In a cryopump, one flange joins the refrigerator's cylinder, its crankcase and the vacuum vessel. Heights are from the vessel plate's outer face, x points to the motor.

- Vessel plate: 12 mm thick, opening 120.1 mm. An O-ring, 120 mm inside, lies in the plate round this part. Twelve M4 threads on a 144 mm circle, the first on x.
- Cylinder: 304, 76 mm bore, flared to 76.9 mm at its top end, 79.5 mm outside over its top 18 mm, ending at +6 mm. Permanent joint.
- Crankcase: 130 mm foot at +15 mm, with a spigot 85.9 mm across and 3 mm long. Its O-ring groove reaches 92.8 mm. M6 screws enter 11 mm at (-35, ±41) and 6.4 mm at (35, ±44).
- A displacer with 76 mm seal rings enters from above.
- Helium at 24 bar gauge lifts the crankcase with 2.4 × 6,764 mm² = 16.2 kN. Vacuum lies below.
- 400 a year.

Helium, vacuum and air meet at this flange, so no screw hole may link them. The four M6 holes are blind. They lie outside the crankcase's seal and over the 120 mm spigot, where there is metal below them. The threads are 13 and 9 mm deep for screws that enter 11 and 6.4 mm.

It is turned from a ring of 304, the cylinder's own material, so both grow alike in the brazing furnace. The spigot gives the cylinder a socket 18 mm deep with a 0.05 mm gap for braze. Helium pulls there with 2.5 × π/4 × 79.5² = 12.4 kN, or 2.8 N/mm² over the joint.

The recess for the crankcase is 3.2 mm deep against a 3 mm spigot, so the outer faces meet first. Below it a 1.5 mm chamfer leads the seal rings into a 76.4 mm bore.

The rim is 158 mm across. On the 144 mm circle, 7 mm screw heads clear the crankcase's foot by 3.5 mm.

The model, in CadQuery:

```python
"""Head flange."""

import cadquery as cq

M6 = (6, 1)
CLEAR_4 = 4.5
BASE_Z = 420
BASE_T = 12
HEAD_D, HEAD_T, HEAD_SPIGOT, HEAD_PCD, HEAD_SCREWS = 158, 15, 120, 144, 12
SLIP = 0.1  # play of spigots and of welded and brazed sockets
BORE_1 = 76
COLLAR_1 = 79.5
TOP_1 = BASE_Z + 6
SPIGOT_D = 86
SPIGOT_H = 3
FOOT_BOLTS = [(x, side * y) for x, y in ((-35, 41), (35, 44)) for side in (-1, 1)]
TAP_SHORT = 9
FOOT_TAP = 13


def tap_drill(thread):
    return round(thread[0] - thread[1], 1)


def tapped(body, places, z, thread, depth):
    """Blind tapped holes down from z, drilled three pitches deeper."""
    d, pitch = thread
    return (
        body.copyWorkplane(cq.Workplane("XY", origin=(0, 0, z)))
        .pushPoints(places)
        .hole(tap_drill(thread), depth + 3 * pitch)
        .pushPoints(places)
        .hole(d, depth)
    )


recess = HEAD_T - SPIGOT_H - 0.2
collar_r = (COLLAR_1 + SLIP) / 2
bore_r = (BORE_1 + 0.4) / 2
lead = 1.5  # leads the seal ring in
rim = 0.5

flange = (
    cq.Workplane("XZ")
    .polyline(
        [
            (collar_r, -BASE_T),
            (HEAD_SPIGOT / 2, -BASE_T),
            (HEAD_SPIGOT / 2, 0),
            (HEAD_D / 2, 0),
            (HEAD_D / 2, HEAD_T - rim),
            (HEAD_D / 2 - rim, HEAD_T),
            (SPIGOT_D / 2, HEAD_T),
            (SPIGOT_D / 2, recess),
            (bore_r + lead, recess),
            (bore_r, recess - lead),
            (bore_r, TOP_1 - BASE_Z),
            (collar_r, TOP_1 - BASE_Z),
        ]
    )
    .close()
    .revolve(360, (0, 0, 0), (0, 1, 0))
)
flange = (
    flange.copyWorkplane(cq.Workplane("XY", origin=(0, 0, HEAD_T)))
    .polarArray(HEAD_PCD / 2, 0, 360, HEAD_SCREWS)
    .hole(CLEAR_4, HEAD_T)
)
flange = tapped(flange, FOOT_BOLTS[:2], HEAD_T, M6, FOOT_TAP)
flange = tapped(flange, FOOT_BOLTS[2:], HEAD_T, M6, TAP_SHORT)

result = flange
```
